The rear lid of a robot axis motor keeps dust and splashes out and takes the odd knock. It comes off for resolver service.

Take the housing's rear rim as z = 0, with z pointing away from the motor, in mm. The housing's section is a 155 square with corners cut back through (77.5, 39), (52, 52), (39, 77.5). Its rim is 4 wide, with bosses of radius 5.5 at (70, -35) and of radius 8.5 at (70, 35), each repeated every quarter turn. The second set is notched from outside for the housing's own screws: at (70, 35) there is no rim beyond x = 64.4 and y = 29.4, and the wall left round the notch narrows to 1.6. The first set is tapped M4, 11 deep; the screws are M4 x 16 with 7 mm heads, and must not stand proud. Two ribs of radius 2.6 stand inside the rim at (2.7, 73) and (25.3, 73).

A 2 mm rubber gasket lies between and must be squeezed to 1.5, no further. A turning screw head on the axis reaches z = 4.2. We make 12,000 motors a year, one lid each.

A lid with no fits needs no machining if it is cast well, so I die-cast it in A380 to final size, screw holes included, and paint it. The price is a face that bows slightly between the screws; the thick gasket follows it.

Round each screw a stop 7.4 mm across stands 1.5 mm proud of the face. It lands on the housing and fixes the squeeze, as long as the screw is driven to no more than 1.5 Nm: that is some 1.9 kN, or 110 MPa on the 17 mm² of the stop's tip, and A380 yields near 160 MPa. The 3 Nm that an M4 of class 8.8 bears would put 217 MPa there and could crush it. At 1.5 Nm the four screws pull with 7.5 kN, which must squeeze the gasket before the stops land. On its 1,900 mm² or so, rubber of 60 Shore A asks for 3.5 MPa at most, or 6.7 kN; a harder one could hold the lid off its stops, so the gasket must be no harder than that. A lip 3.5 mm deep reaches 2 mm into the housing's mouth and follows it with 0.4 mm of play at the rim and 0.5 mm at the lip's tip, so the lid finds its place. The lip is cut away where the two ribs stand.

The lid stands 9.1 mm above its sealing face, with a 3 mm floor, which leaves 3.4 mm above the turning screw head. The M4 heads sink into pockets and end 0.3 mm below the surface. The four lobes without screws are cored out with 8 mm holes from inside, because solid lumps there would shrink and leave pores. Outer edges have a 2.5 mm radius.

The model, in CadQuery:

```python
"""End cover. Its sealing face lies on z = 0, which is 1.5 above the housing's rim."""

import math
import cadquery as cq

HALF, FLAT, VALLEY, EDGE_R = 77.5, 39, 52, 8
LOBE_OUT, LOBE_ALONG = 70, 35
WALL = 4
ROOM_R = 3
ROOT_R = 1
M4_BOSS_R = 5.5
GASKET_INSET = 0.4
STOP_D = 7.4
COVER_GAP = 1.5
HOUSING_LUG_R = 8.5
M4_HOLE = 4.5
COVER_L = 9.1
COVER_DRAFT = 2
COVER_EDGE_R = 2.5
COVER_T, COVER_LIP, COVER_LIP_T, COVER_PLAY, COVER_SEAT, COVER_POCKET_D = 3, 3.5, 2, 0.3, 4.8, 7.6
COVER_CORE_D = 8
PAD_RIB_Y = 73
PLUG_OFFSET = 14
PLUG_SCREWS = 22.6
QUARTERS = (0, 90, 180, 270)


def turned(point, degrees):
    c, s = math.cos(math.radians(degrees)), math.sin(math.radians(degrees))
    return (point[0] * c - point[1] * s, point[0] * s + point[1] * c)


TIE_LOBES = [turned((LOBE_OUT, -LOBE_ALONG), a) for a in QUARTERS]
LUG_LOBES = [turned((LOBE_OUT, LOBE_ALONG), a) for a in QUARTERS]
BODY_CORNERS = [turned(p, a) for a in QUARTERS for p in ((HALF, FLAT), (VALLEY, VALLEY), (FLAT, HALF))]


def level(z=0):
    return cq.Workplane("XY", origin=(0, 0, z))


def discs(places, diameter, z=0):
    return level(z).pushPoints(places).circle(diameter / 2)


def lobed(grow):
    """The body's section, grown all round."""
    body = cq.Sketch().polygon(BODY_CORNERS + BODY_CORNERS[:1]).vertices().fillet(EDGE_R).reset()
    return cq.Sketch().face(body.wires().val().offset2D(grow)[0])


def room(grow, tie_boss, lug_boss):
    """The inside of a casting: the section less the bosses in its lobes."""
    core = (
        lobed(grow - ROOM_R)
        .push(TIE_LOBES)
        .circle(tie_boss + ROOM_R, mode="s")
        .reset()
        .push(LUG_LOBES)
        .circle(lug_boss + ROOM_R, mode="s")
        .reset()
        .clean()
    )
    return cq.Sketch().face(core.wires().val().offset2D(ROOM_R)[0])


def cover_room(inset):
    """The mouth of the resolver housing, which the cover's lip follows."""
    return room(-WALL - inset, M4_BOSS_R + inset, HOUSING_LUG_R + inset)


floor = COVER_L - COVER_T
cover = (
    level()
    .placeSketch(lobed(-GASKET_INSET / 2))
    .extrude(COVER_L, taper=COVER_DRAFT)
    .faces(">Z")
    .edges()
    .fillet(COVER_EDGE_R)
)

# locating lip
cover = cover.union(level().placeSketch(cover_room(COVER_PLAY)).extrude(-COVER_LIP, taper=5))
cover = cover.cut(
    level(-COVER_LIP).placeSketch(cover_room(COVER_PLAY + COVER_LIP_T)).extrude(floor + COVER_LIP, taper=3)
)
# the edges round the floor
cover = cover.faces(cq.selectors.NearestToPointSelector((0, 0, floor))).edges().fillet(ROOT_R)

# a gap in the lip for the housing's two ribs
cover = cover.cut(
    level().center(PLUG_OFFSET, PAD_RIB_Y).rect(PLUG_SCREWS + 12, 12).extrude(-COVER_LIP, taper=-5)
)

cover = (
    cover.cut(discs(LUG_LOBES, COVER_CORE_D).extrude(floor, taper=4))
    .cut(discs(TIE_LOBES, COVER_POCKET_D, COVER_SEAT).extrude(COVER_L - COVER_SEAT, taper=-4.5))
    .union(discs(TIE_LOBES, STOP_D).extrude(-COVER_GAP, taper=5))  # stops for the screws
    .cut(discs(TIE_LOBES, M4_HOLE, COVER_SEAT).extrude(-(COVER_SEAT + COVER_GAP), taper=-4))
)

result = cover
```
